- A silver-white cockpit glazing for a foam toy jet that flies, so weight matters more than strength.
- It lies on the foam's cockpit hump. Datum: middle of the rotors, nose toward −y, z from the floor.
- Hump, as y: half width at z 32.9, crown height. −147: 13, 44.4. −127: 16.8, 51.6. −117: 18, 53.6. −107: 19, 54. −97: 19.8, 52.6.
- At 45 % of the rise the hump has 80 % of its half width; at 84 %, 47 %.
- The glazing should cover the crown between about y −145 and −105 and leave the hump's foot black.
- It gets scuffed and knocked in crashes, and the foam under it gives way.
- 100,000 a year.

The foam hump already gives the shape and the support, so the canopy only needs to be a skin. PET film 0.25 mm thick, drawn over a form of the hump, weighs about half a gram and flexes with the foam.

The inner face follows the hump with 0.03 mm left for glue, so the film lies flat on the foam and doesn't drum.

The lower edge lies in one plane. It starts at z 39.6 near the nose and rises toward the tail at 9°, which leaves a black sill below the glazing. A flat trim plane also needs only a simple cut. The piece is 47 mm long along that plane and is cut square across its ends.

Above the trim plane the hump narrows steadily toward its crown, so the formed film lifts off without an undercut.

The part in FreeCAD (millimetres):

```python
"""Canopy, drawn level on its trim plane. The origin, midway between the front lower corners, sits at (0, -147.5, 39.6) from the brief's datum; y runs tailward up the 9 degree slope."""

import FreeCAD as App
import Part
from FreeCAD import Vector

LAND = 1.5
NOSE_CROWN = [(1, 0), (0.8, 0.45), (0.47, 0.84)]  # shares of the half width and of the rise
NOSE_ROWS = [  # y, half width, chine, top, bottom
    (-193, 1.5, 31.4, 33, 29.6), (-189, 3.4, 31.4, 34.2, 28.8), (-183, 5.6, 31.4, 36, 28), (-176, 7.5, 31.4, 38, 27.4),
    (-167, 9.4, 31.4, 40.2, 27), (-157, 11.2, 31.4, 42.2, 26.4), (-147, 13, 31.4, 44.4, 26), (-137, 15, 31.4, 48.2, 25.6),
    (-127, 16.8, 31.4, 51.6, 25.2), (-117, 18, 31.4, 53.6, 25.2), (-107, 19, 31.4, 54, 25.2), (-97, 19.8, 31.4, 52.6, 25.2),
    (-87, 20.4, 31.4, 50, 25.2), (-77, 21, 31.4, 47.4, 25.2)]
CANOPY_FRONT, CANOPY_SLOPE, CANOPY_L, CANOPY_T, GLUE = Vector(0, -147.5, 39.6), 9, 47, 0.25, 0.03


def hull_section(y, half, chine, top, bottom, crown, keel, skin=0):
    land = min(LAND, (top - chine) / 2)

    def arch(z0, z1, shape):
        side = [((half + skin) * u, z0 + (z1 - z0) * v) for u, v in shape]
        points = side + [(0, z1)] + [(-x, z) for x, z in reversed(side)]
        curve = Part.BSplineCurve()
        curve.interpolate(Points=[Vector(x, y, z) for x, z in points],
                          Parameters=[float(i) for i in range(len(points))])
        return curve.toShape()

    sides = [Part.makeLine(Vector(x, y, chine - land), Vector(x, y, chine + land)) for x in (half + skin, -half - skin)]
    return Part.Wire([arch(chine + land, top + skin, crown), sides[1], arch(chine - land, bottom, keel), sides[0]])


def nose(skin=0):
    """Radome and cockpit, grown by skin."""
    sections = [hull_section(*row, NOSE_CROWN, NOSE_CROWN, skin) for row in NOSE_ROWS]
    return Part.makeLoft(sections, True, False, False, 8)


CANOPY_PLACE = App.Placement(CANOPY_FRONT, App.Rotation(Vector(1, 0, 0), CANOPY_SLOPE))


def canopy_form(skin):
    """The cockpit's hump, seen from the canopy's trim plane."""
    return nose(skin).transformed(CANOPY_PLACE.inverse().toMatrix())


canopy = canopy_form(GLUE + CANOPY_T)
canopy = canopy.common(Part.makeBox(60, CANOPY_L, 30, Vector(-30, 0, 0)))  # trims the lower edge flat and both ends square
canopy = canopy.cut(canopy_form(GLUE))

result = canopy
Part.show(result)
```
